Inside a cast resin coil, a short conductor joins a brass stud to the end turn of a winding section. It is fixed at both ends before the resin is poured.

- Datum: the stud's axis and its flat back, 22 mm in diameter.
- The winding's outside lies 8 mm behind that back. The end turn is a copper strip 6.3 mm wide, and the joint on it is centred 30 mm from the stud's axis.
- Next to the stud the conductor passes over other turns, at other voltages, and must stand off them.
- It carries 33.3 A continuously, 47 A at overload, and 0.56 kA for 2 s.
- It is surrounded by resin at 137 °C on average, a rise of 97 K in air at 40 °C.
- Twelve per transformer, 3,600 a year.

The joint is buried for good, so both ends are brazed, and copper strip suits that. I use 6 × 3 mm. At 18 mm² it carries 1.9 A/mm²; the fault current heats it by roughly 14 K in 2 s.

The 8 mm between stud and winding sets the shape. One end lies flat on the stud's back, from 8 mm on one side of the axis to 10 mm on the other. There its underside is 5 mm above the winding, and resin fills the gap. It then slopes down by 5 mm over a run of 15 mm, and ends in a flat foot 10 mm long, centred 30 mm from the axis. The foot is longer than the turn is wide, so the turn beside it must keep its insulation there.

Two shallow bends with a 3 mm inside radius, equal to the thickness, make this from cut strip with no tool of its own.

CAD program (build123d, mm):

```python
"""Link lead. The stud's axis is the y axis, and the foot lies toward +z.
y counts from the coil's axis: the stud's back is at y = 247, and the winding's outside at y = 239."""

from functools import cache
from build123d import *

SECTION_OUT = 239
STUD_BACK = 247
TAP_D = 16
TAP_BACK = 253
TAP_LEAD_W, TAP_LEAD_T, TAP_LEAD_FOOT, TAP_LEAD_RAMP = 6, 3, 10, 15
LINK_LEAD = 30


def bent(path, t, radii, plane=Plane.YZ):
    """The section of a strip along its middle line, with the inside radius of each bend."""
    points = [Vector(p) for p in path]
    ways = [(b - a).normalized() for a, b in zip(points, points[1:])]
    normals = [Vector(-w.Y, w.X) for w in ways]
    mitres = [normals[0], *[(a + b) / (1 + a.dot(b)) for a, b in zip(normals, normals[1:])], normals[-1]]
    left, right = ([p + m * (side * t / 2) for p, m in zip(points, mitres)] for side in (1, -1))
    with BuildSketch() as section:
        Polygon(*right, *left[::-1], align=None)
        for k, radius in enumerate(radii, 1):
            inside, outside = (left, right) if ways[k - 1].cross(ways[k]).Z > 0 else (right, left)
            fillet(section.vertices().sort_by_distance(outside[k])[0], radius + t)
            fillet(section.vertices().sort_by_distance(inside[k])[0], radius)
    return plane * section.sketch


def tap_lead_path(reach, back=TAP_BACK):
    low, high, length = SECTION_OUT + TAP_LEAD_T / 2, back - TAP_LEAD_T / 2, reach + TAP_LEAD_FOOT / 2
    return ((high, -TAP_D / 2), (high, length - TAP_LEAD_FOOT - TAP_LEAD_RAMP), (low, length - TAP_LEAD_FOOT), (low, length))


def tap_lead(reach, back=TAP_BACK):
    section = bent(tap_lead_path(reach, back), TAP_LEAD_T, (TAP_LEAD_T, TAP_LEAD_T))
    with BuildPart() as lead:
        extrude(section, amount=TAP_LEAD_W / 2, both=True)
    return lead.part


@cache
def make_link_lead():
    return tap_lead(LINK_LEAD, STUD_BACK)


result = make_link_lead()
```
